- A machined 10 mm aluminium plate is to be screwed edge-on to a welded steel wall. The gap between them is about 2 mm but differs from one unit to the next. This part fills it, so that the screws don't bend the wall.
- Datum: the middle of the plate's edge, which is 104 mm long and 10 mm high. Its two upright corners are rounded to 2 mm, so 100 mm of it is flat.
- Three M5 screws cross the gap at -38, 0 and 38 mm along the edge, at mid-height. The wall's holes are 7 mm.
- The plate is already fixed when the gap is measured, and only the space above it is open.
- The joint passes up to 3.9 kN in a blow. It sits under a hood, in damp air.
- Fitters must be able to change it without taking the screws right out.
- 120 a year, in whatever sizes the gaps turn out to need.

The part has to go in from above, past the screws. So it is a comb: three 7 mm slots, open at the bottom, drop over the M5 screws and end around their axes. A fitter loosens the screws, changes the shim and tightens them again.

It is 104 mm long, like the edge it backs. Its height is 20 mm: the lower half fills the joint, and the upper half stands above the plate as a grip.

After the slots and the plate's rounded corners, nearly 840 mm² still bears, so a 3.9 kN blow adds only about 4.7 MPa. Soft 5052 sheet is enough, and it doesn't rust in the joint.

The nominal thickness is 2 mm. The same outline is laser cut from several sheet thicknesses and kept in stock, then tumbled, because a burr would hold the faces apart.

CAD program (OpenSCAD, mm):

```openscad
// Tie shim. Slid down between deck and back wall; it is kept in several thicknesses, and the one that fills the gap is fitted.

$fn = 96;

DECK_T = 10;
DECK_HALF = 52;
DECK_TIE_XS = [-38, 0, 38];
TIE_HOLE = 7;
SHIM_T = 2;
CORNER_R = 2;

module rounded_rectangle(size, r) {
    offset(r = r)
        offset(delta = -r)
            square(size, center = true);
}

// Upright slot, centred, with its length taken between the arc centres
module slot(length, width) {
    hull()
        for (y = [-length / 2, length / 2])
            translate([0, y])
                circle(d = width);
}

linear_extrude(height = SHIM_T)
    difference() {
        translate([0, DECK_T / 2])
            rounded_rectangle([2 * DECK_HALF, 2 * DECK_T], CORNER_R);
        for (x = DECK_TIE_XS)
            translate([x, -DECK_T / 2])
                slot(DECK_T, TIE_HOLE);
    }
```
